Close the back of an air cylinder that is proof tested at 15 bar, about 800 N on this part, and bolted flat against a plate. Ahead of the body's rear face, the hole is 26 mm across from 8.5 to 3.55, then widens at 30° a side up to 2.8; a DIN 472 27 × 1.2 circlip has its front at 2.7, and air enters the 26 mm wall between 8.0 and 6.5. The piston's rubber stop must meet a flat face at 6.7, a 23 × 1.5 O-ring is stocked for the joint, and 5,000 a year are fitted by hand from behind.

A plain disc between the hole's own ramp and the circlip needs no screws. I turn it from 6061-T6 and anodise it. It is 25.92 across and 4 thick. As a plate held at its rim, it bends to about 1.24 × 1.5 × (13 / 4)² = 20 MPa at proof.

The O-ring groove is 23.6 across and 1.9 wide, which squeezes the cord by a fifth. It starts 0.8 behind the front face, so 0.6 mm of wall lies between it and the air inlet.

Toward the back, a cone widens the disc to 26.5. It stops on the ramp if the cover is pushed inward, with 0.2 mm of play, and its rim loads the circlip close to the groove, which keeps the ring from dishing. A hub 16 across and 2.4 high gives fingers a hold and ends 0.3 below the rear face, clear of the plate.

The part in CadQuery (millimetres):

```python
"""Rear cover. z runs from the face that the cushion meets to the hub, by which the cover is handled."""

import math
import cadquery as cq

LENGTH = 37.5
LEAD_IN = 0.3
SEAL_LEAD, SEAL_LEAD_ANGLE = 0.75, 30  # where a seal enters its bore
SEAL_LEAD_SLOPE = math.tan(math.radians(SEAL_LEAD_ANGLE))
COATED_FIT = 0.08  # between two anodised faces
END_PLAY = 0.2
RING_T, RING_GROOVE_W = 1.2, 1.3
CIRCLIP_MARGIN = 1.5  # 0.6 under the standard's, to keep the O-ring's groove clear of the air inlet; it bears 4 kN against 0.8 at the proof pressure
COVER_SIZE = 26  # the hole's width here: the piston's lip seal passes clear of this wall and of the air inlet in it
COVER_D, COVER_T = COVER_SIZE - COATED_FIT, 4
COVER_RIM_D = 26.5  # bears on the circlip; the cone ahead of it stops on the O-ring's ramp
COVER_CORD = 1.5
ORING_SQUEEZE = 0.2
COVER_GROOVE_D, COVER_GROOVE_W = COVER_SIZE - 2 * COVER_CORD * (1 - ORING_SQUEEZE), 1.9
COVER_LAND = 0.8  # ahead of the O-ring
COVER_HUB_D, COVER_HUB_H = 16, 2.4
CIRCLIP_Y = LENGTH - CIRCLIP_MARGIN - RING_T
CIRCLIP_GROOVE_Y = LENGTH - CIRCLIP_MARGIN - RING_GROOVE_W
RAMP_Y = CIRCLIP_GROOVE_Y - SEAL_LEAD
COVER_Y = CIRCLIP_Y - COVER_T
COVER_CONE_START = RAMP_Y + END_PLAY - COVER_Y - COATED_FIT / 2 / SEAL_LEAD_SLOPE
COVER_CONE_END = COVER_CONE_START + (COVER_RIM_D - COVER_D) / 2 / SEAL_LEAD_SLOPE


groove = (
    cq.Workplane("XY", origin=(0, 0, COVER_LAND))
    .circle(COVER_SIZE / 2)
    .circle(COVER_GROOVE_D / 2)
    .extrude(COVER_GROOVE_W)
)

cover = (
    cq.Workplane("XZ")
    .polyline([
        (0, 0),
        (COVER_D / 2, 0),
        (COVER_D / 2, COVER_CONE_START),
        (COVER_RIM_D / 2, COVER_CONE_END),
        (COVER_RIM_D / 2, COVER_T),
        (COVER_HUB_D / 2, COVER_T),
        (COVER_HUB_D / 2, COVER_T + COVER_HUB_H),
        (0, COVER_T + COVER_HUB_H),
    ])
    .close()
    .revolve(360, (0, 0, 0), (0, 1, 0))
    .cut(groove)
    .faces("<Z or >Z")
    .edges()
    .chamfer(LEAD_IN)
)

result = cover
```
